- Carries a valve's whole drive under its vacuum body. Datum: middle of the top face; x along the valve.
- Body: M8 threads at (±106, ±31), (±265, ±14.5), (±265, ±31); a slot along y for an 8 mm dowel at (0, -25), which is pressed in here. Setting pins at (±265, 0), 10 mm shank with a 13 x 1.9 rim on top, shift everything ±0.6 along y.
- Bellows, 73 across, pass at x = ±166; their flanges take M5 screws 54 either side.
- Two side frames meet it 22 below the datum, from x = ±205 outward: M10 at (±214, ±31), (±239, ±21); 6 mm dowels at (±228, ±34). Each brings 6.2 kN along y and 850 N m.
- Cylinder block, 194 x 82, top 14 below the datum: open 72 mm bores at x = ±54, 6 bar, M6 at (±90, ±26), (0, 8), dowels at (92, 35.5), (-92, -35.5). An O-ring in the block's top seals round the M6 at (0, 8).
- Sheet panels at y = ±41: M4 at x = ±83, 10 down, and ±238, 18 down.
- 60 a year.

One plate can be both mounting and cylinder lid, which saves a joint and height. I mill it from 6061-T6, 552 x 82 x 22. The underside is stepped up 8 mm over the block, and a 1.5 mm groove there takes a 2 mm cord round both bores. At 6 bar the lid sees up to 12,970 mm² inside the cord x 0.6 = 7.8 kN, about 1.6 kN on each M6.

The side frames bring the hard load. Bolt heads would dent aluminium, so the M8 and M10 seats are wide pockets for hardened washers. The M8 seats are 6.5 deep and leave 15.5 mm to grip; the M10 seats are 12 deep, to bury the heads under the body.

M8 holes are 9.5 mm. That gives 0.75 round the shank, enough for the 0.6 mm adjustment. The 76 mm openings leave 1.5 mm round the bellows. The long edges are tapped M4 for the panels.

The model, in CadQuery:

```python
"""Bonnet. About the middle of its top face."""

import math
import cadquery as cq

UP = (0, 0, 1)
DOWN = (0, 0, -1)
SIDES = (-1, 1)
PITCH = {3: 0.5, 4: 0.7, 5: 0.8, 6: 1, 8: 1.25, 10: 1.5, 12: 1.75}
CORE = {3: 2.5, 4: 3.3, 5: 4.2, 6: 5, 8: 6.8, 10: 8.5}
CLEARANCE = {3: 3.4, 4: 4.5, 5: 5.5, 6: 6.6, 8: 9, 10: 11}
CBORE_D = {6: 11, 10: 17.5}
CBORE_H = {6: 6.5, 10: 10.5}
POINT = 0.3  # a drill's point, in diameters
PLAY = 0.05
BREAK = 0.5
DOWEL_D = 8
DOWEL_L = 16
PEG_D = 6
PEG_ROOM = 7.5
UNDERSIZE = 0.02  # of the stock reamers for pressed pins
SHAFT_X = 166
PLATE_TAP = 13
PLATE_SCREWS = [(s * 54, 0) for s in SIDES]
HAT_ID = 76
CORE_W = 82
BONNET_L, BONNET_T = 552, 22
LID_T, LID_ROOM = 14, 0.5  # the cylinder is let into the bonnet, whose middle is its lid
PANEL_INNER_X = 83
PANEL_OUTER_X = 238
PANEL_TAP = 7.5
PANEL_TOP_SCREWS = [(s * x, z) for s in SIDES for x, z in ((PANEL_INNER_X, -10), (PANEL_OUTER_X, -18))]
SETTING_X = 265
SETTING_D = 10
SETTING_RIM_D = 13
SETTING_RIM_H = 2
SETTING_ROOM = 0.5  # the bonnet bolts' holes are so much wider than usual
INNER_BOLT_X, INNER_BOLT_Y, OUTER_BOLT_Y = 106, 14.5, 31
BONNET_BOLTS = [(s * x, t * y) for s in SIDES for x, y in ((INNER_BOLT_X, OUTER_BOLT_Y), (SETTING_X, INNER_BOLT_Y), (SETTING_X, OUTER_BOLT_Y)) for t in SIDES]
BONNET_DOWEL = (0, -25)
DOWEL_OUT = 8
EDGE_BOLTS, END_BOLTS = ([(s * x, t * y) for s in SIDES for t in SIDES] for x, y in ((214, 31), (239, 21)))
BONNET_SEAT_W = 17
BONNET_SEAT_H = 6.5
FRAME_SEAT_W = 19
FRAME_SEAT_H = 12
BONNET_SEATS = [(BONNET_SEAT_W, 2 * OUTER_BOLT_Y + BONNET_SEAT_W, (s * SETTING_X, 0)) for s in SIDES]
BONNET_SEATS += [(2 * BONNET_SEAT_W, BONNET_SEAT_W, (s * (INNER_BOLT_X - BONNET_SEAT_W / 2), t * OUTER_BOLT_Y)) for s in SIDES for t in SIDES]
FRAME_SEATS = [(FRAME_SEAT_W, 3 * FRAME_SEAT_W, (x, y + math.copysign(FRAME_SEAT_W, y))) for x, y in EDGE_BOLTS]
FRAME_PEGS = [(s * 228, t * 34) for s in SIDES for t in SIDES]
BORE_X = 54
BLOCK_L = 194
MIDDLE_SCREW = (0, 8)
BLOCK_SCREWS = [(s * 90, t * 26) for s in SIDES for t in SIDES] + [MIDDLE_SCREW]
BLOCK_PEGS = [(s * 92, s * 35.5) for s in SIDES]
BLOCK_SEAL_D = 77
BLOCK_GROOVE = (2.7, 1.5)
BLOCK_SEAL = (2 * BORE_X + BLOCK_SEAL_D, BLOCK_SEAL_D)


def turned(outline):
    """A solid of revolution about z from (radius, z) corners."""
    return cq.Workplane("XZ").polyline(outline).close().revolve(360, (0, 0), (0, 1))


def sink(part, places, way, outline):
    """Cuts a round hole of (radius, depth) steps at each place."""
    tool = turned([(0, 0), *outline]).val()
    for place in places:
        part = part.cut(tool.moved(cq.Location(cq.Plane(origin=place, normal=way))))
    return part


def drilled(part, places, way, d, depth):
    return sink(part, places, way, [(d / 2, 0), (d / 2, depth), (0, depth + POINT * d)])


def tapped(part, places, way, m, depth):
    core, floor = CORE[m] / 2, depth + 2 * PITCH[m]
    return sink(part, places, way, [(m / 2, 0), (m / 2, depth), (core, depth), (core, floor), (0, floor + POINT * CORE[m])])


def peg_holes(part, places, way):
    return drilled(part, places, way, PEG_D + PLAY, PEG_ROOM)


def washer_seats(part, seats, z, amount):
    """Cuts round-ended seats into the face at that height."""
    slots = cq.Workplane("XY", origin=(0, 0, z))
    for length, width, middle in seats:
        slots = slots.moveTo(*middle).slot2D(max(length, width), min(length, width), 90 * (width > length))
    return part.cut(slots.extrude(amount))


def face_groove(part, z, line, width, depth):
    """Cuts a plain seal groove up into the face at that height."""
    length, height = line
    band = (
        cq.Workplane("XY", origin=(0, 0, z))
        .slot2D(length + width, height + width)
        .moveTo(0, 0)
        .slot2D(length - width, height - width)
        .extrude(depth)
    )
    return part.cut(band)


part = (
    cq.Workplane("XY")
    .rect(BONNET_L, CORE_W)
    .pushPoints([(s * SHAFT_X, 0) for s in SIDES])
    .circle(HAT_ID / 2)
    .extrude(-BONNET_T)
)
part = part.cut(
    cq.Workplane("XY", origin=(0, 0, -LID_T))
    .rect(BLOCK_L + 2 * LID_ROOM, CORE_W)
    .extrude(-BONNET_T)
)
part = face_groove(part, -LID_T, BLOCK_SEAL, *BLOCK_GROOVE)
part = drilled(part, [(*BONNET_DOWEL, 0)], DOWN, DOWEL_D - UNDERSIZE, DOWEL_L - DOWEL_OUT + BREAK)
part = part.pushPoints([(s * SETTING_X, 0) for s in SIDES]).cboreHole(SETTING_D, SETTING_RIM_D + BREAK, SETTING_RIM_H)
part = washer_seats(part, BONNET_SEATS, -BONNET_T, BONNET_SEAT_H)
part = part.pushPoints(BONNET_BOLTS).hole(CLEARANCE[8] + SETTING_ROOM)
part = peg_holes(part, [(x, y, -BONNET_T) for x, y in FRAME_PEGS] + [(x, y, -LID_T) for x, y in BLOCK_PEGS], UP)
part = washer_seats(part, FRAME_SEATS, 0, -FRAME_SEAT_H)
part = part.pushPoints(END_BOLTS).cboreHole(CLEARANCE[10], FRAME_SEAT_W, FRAME_SEAT_H)
part = part.pushPoints(EDGE_BOLTS).hole(CLEARANCE[10])
part = part.pushPoints(BLOCK_SCREWS).cboreHole(CLEARANCE[6], CBORE_D[6], CBORE_H[6])
part = tapped(part, [(s * SHAFT_X + x, y, 0) for s in SIDES for x, y in PLATE_SCREWS], DOWN, 5, PLATE_TAP)
for s in SIDES:
    part = tapped(part, [(x, s * CORE_W / 2, z) for x, z in PANEL_TOP_SCREWS], (0, -s, 0), 4, PANEL_TAP)

result = part
```
